- Job: centre a servo motor on the ball screw of an electric cylinder and take its torque, 0.95 N m at peak. Leg thrust goes round it, through the outer sleeve.
- Datum: the motor's face; 0° is the side where its leads leave.
- Motor: pilot 29.98 mm, 2.5 high; two M4 x 12 screws on a 46 mm circle at 45° and 225°, coming from behind through a 5 mm flange.
- Bearing housing: face 16.5 mm above the datum, with a 40 mm bore and four M3 threads, 7.75 deep, on a 46 mm circle at 22.5°, 135°, 202.5° and 315°.
- Four M4 tie screws pass by on a 48 mm circle at 75°, 105°, 255° and 285°.
- A 2 mm brake lead must pass at 0° into the housing's bore.
- The motor shaft, 8 mm, runs up the middle; a 20 mm coupling starts 17.5 mm above the datum.
- Surrounding bore: 55 mm. 180 a year.

Shaft and screw only agree if both pilots do, so the 30 mm bore and the 39.95 mm upper pilot are turned in one chucking. The part is 6061-T6, 54.5 mm outside to slip into the 55 mm bore, and 16.5 long under a 2.5 mm pilot. The 30 mm bore goes right through: it takes the motor's pilot below and clears the coupling by 5 mm all round above.

The adapter goes on first, with four M3 x 20 screws from the motor's side. Their counterbores are 3.5 deep, so the 3 mm heads lie below the face that the motor then covers. The motor's own M4 screws find blind threads 8 mm deep. Four 4.5 mm holes let the tie screws pass.

The brake lead gets an 8 mm notch, open to the outside, so it's laid in sideways instead of threaded through. The notch stops at radius 16.5, which leaves 1.5 mm of wall round the bore.

CAD program (CadQuery, mm):

```python
"""Motor adapter."""

import math
import cadquery as cq

PITCH = {2: 0.4, 3: 0.5, 4: 0.7, 5: 0.8, 6: 1}
CLEAR = {3: 3.4, 4: 4.5, 5: 5.5}
SLIP = 0.05  # off a spigot's diameter
LEAD_IN, EDGE = 0.5, 0.3
MOTOR_AT = 102.5
ADAPTER_TOP = 119
TIE_THREAD = 4
TIE_CIRCLE = 48
TIE_SCREWS = (75, 105, 255, 285)
SHOULDER_ROOM = 40
ADAPTER_D = 54.5
ADAPTER_PILOT = 2.5
ADAPTER_CIRCLE = 46
ADAPTER_CBORE = 6
ADAPTER_SINK = 3.5
ADAPTER_SCREWS = (22.5, 135, 202.5, 315)
NOTCH_W, NOTCH_R = 8, 16.5  # way for the brake's lead
MOTOR_FLANGE = 5
MOTOR_PILOT = 30
MOTOR_CIRCLE = 46
MOTOR_THREAD = 4
MOTOR_SCREW_L = 12
MOTOR_SCREWS = (45, 225)
DRIVE_THREAD = 3  # screws of brake and adapter
ADAPTER_L = ADAPTER_TOP - MOTOR_AT

# The motor's side, seen from below: its y runs along -y
BOTTOM = cq.Workplane(cq.Plane(origin=(0, 0, 0), xDir=(1, 0, 0), normal=(0, 0, -1)))


def polar(radius, angle):
    return (radius * math.cos(math.radians(angle)), radius * math.sin(math.radians(angle)))


def circle_of(diameter, angles):
    """The places of screws on the bottom plane."""
    return [polar(diameter / 2, -angle) for angle in angles]


def tap_depth(screw_length, grip, thread):
    return screw_length - grip + 1.5 * PITCH[thread]


MOTOR_TAP = tap_depth(MOTOR_SCREW_L, MOTOR_FLANGE, MOTOR_THREAD)


def blind_hole(thread, depth):
    """A tapped hole under its mouth: the thread, the core hole past it, and the drill's point."""
    core, drilled = thread - PITCH[thread], depth + 1.5 * PITCH[thread]
    point = drilled + core / 2 / math.tan(math.radians(70))
    return (
        cq.Workplane("XZ")
        .polyline([
            (0, 0),
            (thread / 2, 0),
            (thread / 2, -depth),
            (core / 2, -depth),
            (core / 2, -drilled),
            (0, -point),
        ])
        .close()
        .revolve(360, (0, 0, 0), (0, 1, 0))
        .val()
    )


# Flange, spigot and bore
adapter = (
    cq.Workplane("XY")
    .circle(ADAPTER_D / 2)
    .extrude(ADAPTER_L)
    .edges("%CIRCLE")
    .chamfer(EDGE)
    .faces(">Z")
    .workplane()
    .circle((SHOULDER_ROOM - SLIP) / 2)
    .extrude(ADAPTER_PILOT)
    .faces(">Z")
    .workplane()
    .hole(MOTOR_PILOT)
)
adapter = adapter.faces(">Z").edges().chamfer(LEAD_IN)
adapter = adapter.faces("<Z").edges(cq.selectors.RadiusNthSelector(0)).chamfer(LEAD_IN)

# Screws of the adapter, the motor and the ties
motor_hole = blind_hole(MOTOR_THREAD, MOTOR_TAP)
adapter = (
    adapter.copyWorkplane(BOTTOM)
    .pushPoints(circle_of(ADAPTER_CIRCLE, ADAPTER_SCREWS))
    .cboreHole(CLEAR[DRIVE_THREAD], ADAPTER_CBORE, ADAPTER_SINK)
)
adapter = (
    adapter.copyWorkplane(BOTTOM)
    .pushPoints(circle_of(MOTOR_CIRCLE, MOTOR_SCREWS))
    .cutEach(lambda place: motor_hole.moved(place), True)
)
adapter = (
    adapter.copyWorkplane(BOTTOM)
    .pushPoints(circle_of(TIE_CIRCLE, TIE_SCREWS))
    .cskHole(CLEAR[TIE_THREAD], CLEAR[TIE_THREAD] + 2 * EDGE, 90)
)

# Notch
notch = (
    cq.Workplane("XY")
    .center(NOTCH_R + ADAPTER_D / 4, 0)
    .slot2D(ADAPTER_D / 2, NOTCH_W)
    .extrude(ADAPTER_L + ADAPTER_PILOT)
)
result = adapter.cut(notch)
```
